In the middle of a ducted fan, this part holds the motor and joins it to the duct and the aircraft. Distances run aft from the motor's mounting face, which looks forward.
- Motor: 100 mm diameter, 130 mm long; pilot 50 mm across and 4 mm high; four M6 threads on a 75 mm circle; four 12 mm air holes on an 80 mm circle, midway between the threads.
- The fan's hub turns 17 mm ahead of the face.
- Three 3 mm aluminium vanes, a quarter turn apart, carry the duct. They join from 12 to 97 mm aft.
- A 40 mm aluminium socket for the support beam joins on the fourth side, 74 mm aft.
- Thrust: about 335 N forward. Torque: 25 N·m at peak.
- The motor must be cooled by the fan's own air.
- 20 a year.

Three vanes and a socket have to be welded to something round that also centres a motor, so I make a cup. It is turned from 6061, which welds to both, in two chuckings.

The cup opens aft and the motor slides in from behind. Thrust pulls the motor forward onto the 8 mm end wall, so the screws need only hold it there and take the torque: 25 N·m on a 75 mm circle is 170 N a screw. The wall has a 50 mm bore for the pilot and four 6.6 mm screw holes, and ends 9 mm short of the fan's hub.

The bore is 101 mm, half a millimetre clear of the motor all round. With 110 mm outside, that leaves 4.5 mm of wall to weld to. The cup is 112 mm long and reaches past the vanes.

Four 12 mm vents line up with the motor's own. Eight windows, in two rows between the vanes, let the fan's air reach the motor's body. Six are 40 mm across. At that size the two rear windows beside the socket would come too close to it: they would leave 2.3 mm of surface for its weld, and a 3 mm fillet needs more. So these two are 30 mm, which leaves 7.5 mm. The front edge is bevelled for the airflow.

The part in CadQuery (millimetres):

```python
"""Fan motor holder. z runs aft from the duct's inlet, and the motor's mounting face lies at z = 173."""

import math
import cadquery as cq

FAN_MOTOR_D = 100
FAN_MOTOR_PCD = 75
FAN_PILOT = 50
HOLDER_AT, HOLDER_L, HOLDER_R, HOLDER_WALL = 165, 112, 55, 8
HOLDER_VENT, HOLDER_WINDOW, HOLDER_WINDOW_AT = (40, 12), 40, (199, 249)  # the fan cools its motor through these
SOCKET_WINDOW = 30  # the two rear windows beside the beam socket, which is welded on at +x, leave room for its weld
CLEAR = {3: 3.4, 4: 4.5, 5: 5.5, 6: 6.6, 8: 9}  # ISO 273 clearance holes


def polar(r, angle):
    return r * math.cos(math.radians(angle)), r * math.sin(math.radians(angle))


def bolt_circle(r, count, start=0):
    return [polar(r, start + k * 360 / count) for k in range(count)]


def turned(profile):
    """A solid of revolution about z, from the corners (radius, z) of its section."""
    return cq.Workplane("XZ").polyline(profile).close().revolve(360, (0, 0, 0), (0, 1, 0))


FAN_MOTOR_SCREWS = bolt_circle(FAN_MOTOR_PCD / 2, 4, 45)
FAN_MOTOR_VENTS = bolt_circle(HOLDER_VENT[0], 4)
HOLDER_WINDOWS = [(cq.Plane(origin=(x, y, z), xDir=(0, 0, 1), normal=(x, y, 0)),
                   SOCKET_WINDOW if x > 0 and z == HOLDER_WINDOW_AT[1] else HOLDER_WINDOW)
                  for x, y in bolt_circle(HOLDER_R, 4, 45) for z in HOLDER_WINDOW_AT]
HOLDER_OUTSIDE = [(HOLDER_R - 6, HOLDER_AT), (HOLDER_R, HOLDER_AT + 8), (HOLDER_R, HOLDER_AT + HOLDER_L)]
HOLDER_BORE = [(FAN_PILOT / 2, HOLDER_AT), (FAN_PILOT / 2, HOLDER_AT + HOLDER_WALL - 0.5), (FAN_PILOT / 2 + 0.5, HOLDER_AT + HOLDER_WALL),
               (FAN_MOTOR_D / 2 + 0.5, HOLDER_AT + HOLDER_WALL), (FAN_MOTOR_D / 2 + 0.5, HOLDER_AT + HOLDER_L)]

part = turned(HOLDER_OUTSIDE + HOLDER_BORE[::-1])
for places, d in ((FAN_MOTOR_SCREWS, CLEAR[6]), (FAN_MOTOR_VENTS, HOLDER_VENT[1])):
    part = part.cut(cq.Workplane("XY", origin=(0, 0, HOLDER_AT - 1)).pushPoints(places).circle(d / 2).extrude(HOLDER_WALL + 2))
for window, d in HOLDER_WINDOWS:
    part = part.cut(cq.Workplane(window).circle(d / 2).extrude(-15))

result = part
```
